Each leg of a load-carrying suit turns on an upright pin, and this piece carries that pin on the back frame. Heights count from the leg's swing hinge, which crosses the pin's axis. The frame's face lies 131 mm behind the axis, with 9 mm holes at 18 and 60 up. The 15 mm pin runs in two flanged bushes, 17 outside, 12 long, with 1 mm flanges 23 across; the underside of its head lies at 72.2. Below, the leg's fork has its top at 44 and turns 30 degrees each way; a 6 mm pin, 16 behind the axis, stands 5.5 above it and must meet a stop at both ends. Below 44, keep 90 mm behind the axis free for the leg and its leads. A hard step brings 1,100 N upward and 255 N m sideways; ten a year.

The fork and the pin's head leave 28.2 mm between them. Two bush flanges and 0.1 mm of play at each leave an arm 26 mm deep, milled from 7075-T6 with a round nose of 16 mm radius. Behind the nose the arm narrows to 18 mm. At its root the step bends it to 1,100 × 105 / 2,028 = 57 MPa, and the sideways moment twists it with about 130 MPa, so that width is enough.

Only the last 26 mm drop down into a foot, 64 mm high, which leaves the leg its room. Two M8 threads, 17 deep and 42 apart, hold it to the frame; the step's moment pulls on the lower one with up to 1,100 × 131 / 42 = 3.4 kN. The sideways moment also pushes 255,000 / 42 = 6.1 kN across each screw, and that the screws alone would not hold: even a class 12.9 screw clamps with only about 30 kN, which at a friction of 0.15 holds 4.5 kN. The foot would slip in the 9 mm holes and tilt the leg by up to 1.4 degrees. So two hardened 6 mm dowels, 24 long, are pressed into reamed holes in the foot's rear face, 12 deep, at 29 and 49 up. The frame's designer is asked for slip holes of 6.05 mm for them, right through, at the same heights between each pair of its 9 mm holes. Even without friction each dowel then takes 255,000 / 20 = 12.8 kN, and bears on the aluminium with 12,800 / (6 × 12) = 178 MPa, which both stand.

The bushes go into one 17 mm bore from either face. A curved slot, 6.5 wide and 6 deep, is milled into the underside, and its ends stop the fork's pin at 30 degrees.

The part in OpenSCAD (millimetres):

```openscad
// Hip bracket. It reaches forward from the side bar, and carries the upright kingpin on which the whole leg turns. Origin on the swing hinge, y rearward.

$fn = 96;

HIP_TURN = [-30, 30];
SWING_Y = 155;
HIP_Y = 20;
HIP_Z = 972;
PITCH = 1.25;  // M8
LEAD = 0.5;
PLATE_Z = 1;
PLATE_T = 10;
CASE_Z = PLATE_Z + PLATE_T;
BEAM_Y = SWING_Y + CASE_Z;
BAR_T = 15;
HANGER_BOLTS_Z = [HIP_Z + 18, HIP_Z + 60];
HANGER_DOWEL = 6;
HANGER_DOWELS_Z = [HIP_Z + 29, HIP_Z + 49];  // between the bolts; they keep the foot from slipping round on the side bar
BOLT_EDGE = 11;
HIP_T = 26;
HIP_STOP_D = 6;
HIP_STOP_DEPTH = 6;
FORK_TOP = 44;
TURN_BUSH_D = 17;
TURN_PLAY = 0.1;
TURN_STOP_R = 16;
// the hip bracket: its underside, nose, arm and foot
HANGER_Z = FORK_TOP + TURN_PLAY + 1;
HANGER_R = 16;
HANGER_W = 18;
HANGER_FOOT = 26;
HANGER_BACK = BEAM_Y - BAR_T - HIP_Y;
eps = 0.01;


// Height of a 118 degree drill point.
function point(d) = d / 2 / tan(59);

function unit(v) = v / norm(v);

// The arc of radius r that rounds corner p between its neighbours a and b.
function rounded(a, p, b, r, steps = 8) =
    let (
        u = unit(a - p),
        v = unit(b - p),
        half = acos(u * v) / 2,
        centre = p + unit(u + v) * r / sin(half),
        from = p + u * r / tan(half) - centre,
        start = atan2(from[1], from[0]),
        sweep = sign(cross(v, u)) * (180 - 2 * half)
    )
    [for (k = [0 : steps]) let (t = start + sweep * k / steps) centre + r * [cos(t), sin(t)]];


// A blind dowel hole, whose drill goes 1 deeper.
module reamed(d, depth) {
    core = d - 0.2;
    rotate_extrude()
        polygon([[0, eps], [d / 2, eps], [d / 2, -depth], [core / 2, -depth],
                 [core / 2, -depth - 1], [0, -depth - 1 - point(core)]]);
}

module tapped(size, depth) {
    core = size - PITCH;
    drilled = depth + 3 * PITCH;
    rotate_extrude()
        polygon([[0, eps], [size / 2, eps], [size / 2, -depth], [core / 2, -depth],
                 [core / 2, -drilled], [0, -drilled - point(core)]]);
}

// A fitting bore with its lead-in.
module bored(d, depth) {
    rotate_extrude()
        polygon([[0, eps], [d / 2 + LEAD, eps], [d / 2 + LEAD, 0], [d / 2, -LEAD],
                 [d / 2, -depth], [0, -depth]]);
}

// A shape that is symmetric about y.
module mirrored(half) {
    polygon(concat(half, [for (k = [len(half) - 1 : -1 : 0]) [-half[k][0], half[k][1]]]));
}

module arc_slot(radius, start, end, width, steps = 32) {
    angles = [for (k = [0 : steps]) start + (end - start) * k / steps];
    polygon(concat(
        [for (a = angles) (radius + width / 2) * [cos(a), sin(a)]],
        [for (k = [steps : -1 : 0]) (radius - width / 2) * [cos(angles[k]), sin(angles[k])]]
    ));
    for (a = [start, end])
        rotate(a) translate([radius, 0]) circle(d = width);
}

module hip_bracket_outline() {
    nose = [HANGER_R, 0];
    shoulder = [HANGER_R, 20];
    neck = [HANGER_W / 2, 40];
    back = [HANGER_W / 2, HANGER_BACK];
    circle(HANGER_R);
    mirrored(concat([nose], rounded(nose, shoulder, neck, 20), rounded(shoulder, neck, back, 20), [back]));
}

module turn_stop_slot() {
    half = HIP_TURN[1] - 0.25 / TURN_STOP_R * 180 / PI;
    arc_slot(TURN_STOP_R, 90 - half, 90 + half, HIP_STOP_D + 0.5);
}

module hip_bracket() {
    bottom = HANGER_BOLTS_Z[0] - BOLT_EDGE - HIP_Z;
    difference() {
        translate([0, 0, bottom])
            linear_extrude(HANGER_Z + HIP_T - bottom) hip_bracket_outline();

        translate([-50, HANGER_BACK - HANGER_FOOT - 200, HANGER_Z - 100])
            cube([100, 200, 100]);

        translate([0, 0, HANGER_Z + HIP_T]) bored(TURN_BUSH_D, HIP_T / 2 + eps);
        translate([0, 0, HANGER_Z]) rotate([180, 0, 0]) bored(TURN_BUSH_D, HIP_T / 2 + eps);

        translate([0, 0, HANGER_Z - eps])
            linear_extrude(HIP_STOP_DEPTH + eps) turn_stop_slot();

        for (z = HANGER_BOLTS_Z)
            translate([0, HANGER_BACK, z - HIP_Z]) rotate([-90, 0, 0]) tapped(8, 17);
        for (z = HANGER_DOWELS_Z)
            translate([0, HANGER_BACK, z - HIP_Z]) rotate([-90, 0, 0]) reamed(HANGER_DOWEL, 12);
    }
}

hip_bracket();
```
